When a buyer reaches into an ice cream machine, a tunnel keeps the hand away from the mechanism; this part is its two sides and roof. Measure from the middle of the hatch, on the machine's front face. The opening is 161 mm wide. The tunnel runs from a front sheet at 22.1 mm depth to a back wall at 222 mm, and stands on a floor at -43 mm whose bend into the back wall has a 1.2 mm inside radius. On the left a topping funnel slopes from 146 mm out, 42 mm up, to 49 mm out, 135 mm up; allow 2 mm for its sheet. A lifter comes down to 145 mm height, 18 mm right of the middle, onto a 10 mm rubber stop on the roof, with up to 30 N. Light-curtain units on both outer sides send six beams across at 40 mm depth, 20 mm apart from -25 mm upwards. Food area, wiped daily, 200 a year.

One strip of 1.2 mm stainless 304, laser-cut and bent four times, makes both sides and the roof without a seam where hands and drips go.

The inside is 170 mm wide, so the walls stand 4.5 mm outside the opening on each side. The roof's outside is at 135 mm, which leaves exactly the stop's 10 mm under the lifter. A square left corner at that height would run 37 mm into the funnel, so both upper corners are cut by 45° slopes, 46 mm wide. That leaves about 4 mm to the funnel and an 80 mm flat roof for the stop.

Six 5 mm holes in each side pass the beams. The sheet is 199.9 mm long and meets front sheet, floor and back wall edge to face for welding. Its lower rear corners are notched by 2 x 2 mm, because they would otherwise stand on the floor's bend.

The model, in FreeCAD:

```python
"""Booth hood."""

import math
import FreeCAD as App
import Part
from FreeCAD import Vector

LINER_T = 1.2
SHUTTER_Y = 10.5
GUIDE_PLAY = 0.4
BOOTH_HALF = 85
BOOTH_FLOOR = -43
BOOTH_TOP = 135
BOOTH_GABLE = 46
BOOTH_BACK = 222
BOOTH_FRONT_T = 2
BOOTH_OFF = 10
CURTAIN_Y = 40
CURTAIN_Z = 25
CURTAIN_BEAMS = [20 * k - 50 for k in range(6)]

BOOTH_Y = SHUTTER_Y - GUIDE_PLAY + BOOTH_OFF + BOOTH_FRONT_T


def gable(inset, low):
    """The booth's outside from right to left, as (x, z), with its sides and roof moved in."""
    shift = inset * math.tan(math.radians(22.5))
    half, ridge = BOOTH_HALF + LINER_T - inset, BOOTH_HALF + LINER_T - BOOTH_GABLE - shift
    eave, top = BOOTH_TOP - BOOTH_GABLE - shift, BOOTH_TOP - inset
    return [(half, low), (half, eave), (ridge, top), (-ridge, top), (-half, eave), (-half, low)]


def prism(points, r):
    """A solid from the booth's back to its front, with its four upper bends rounded."""
    corners = [Vector(x, BOOTH_BACK, z) for x, z in points]
    face = Part.Face(Part.makePolygon(corners + corners[:1]))
    solid = face.extrude(Vector(0, BOOTH_Y - BOOTH_BACK, 0))
    bends = [e for e in solid.Edges if e.BoundBox.YLength > 1 and e.CenterOfMass.z > 0]
    return solid.makeFillet(r, bends)


def make_booth_hood():
    hood = prism(gable(0, BOOTH_FLOOR), 2 * LINER_T)
    hood = hood.cut(prism(gable(LINER_T, BOOTH_FLOOR - 1), LINER_T))
    # clears the floor's bend
    hood = hood.cut(Part.makeBox(4 * BOOTH_HALF, 2, 2, Vector(-2 * BOOTH_HALF, BOOTH_BACK - 2, BOOTH_FLOOR)))
    for z in CURTAIN_BEAMS:
        start = Vector(-2 * BOOTH_HALF, CURTAIN_Y, CURTAIN_Z + z)
        hood = hood.cut(Part.makeCylinder(5 / 2, 4 * BOOTH_HALF, start, Vector(1, 0, 0)))
    return hood


result = make_booth_hood()
Part.show(result)
```
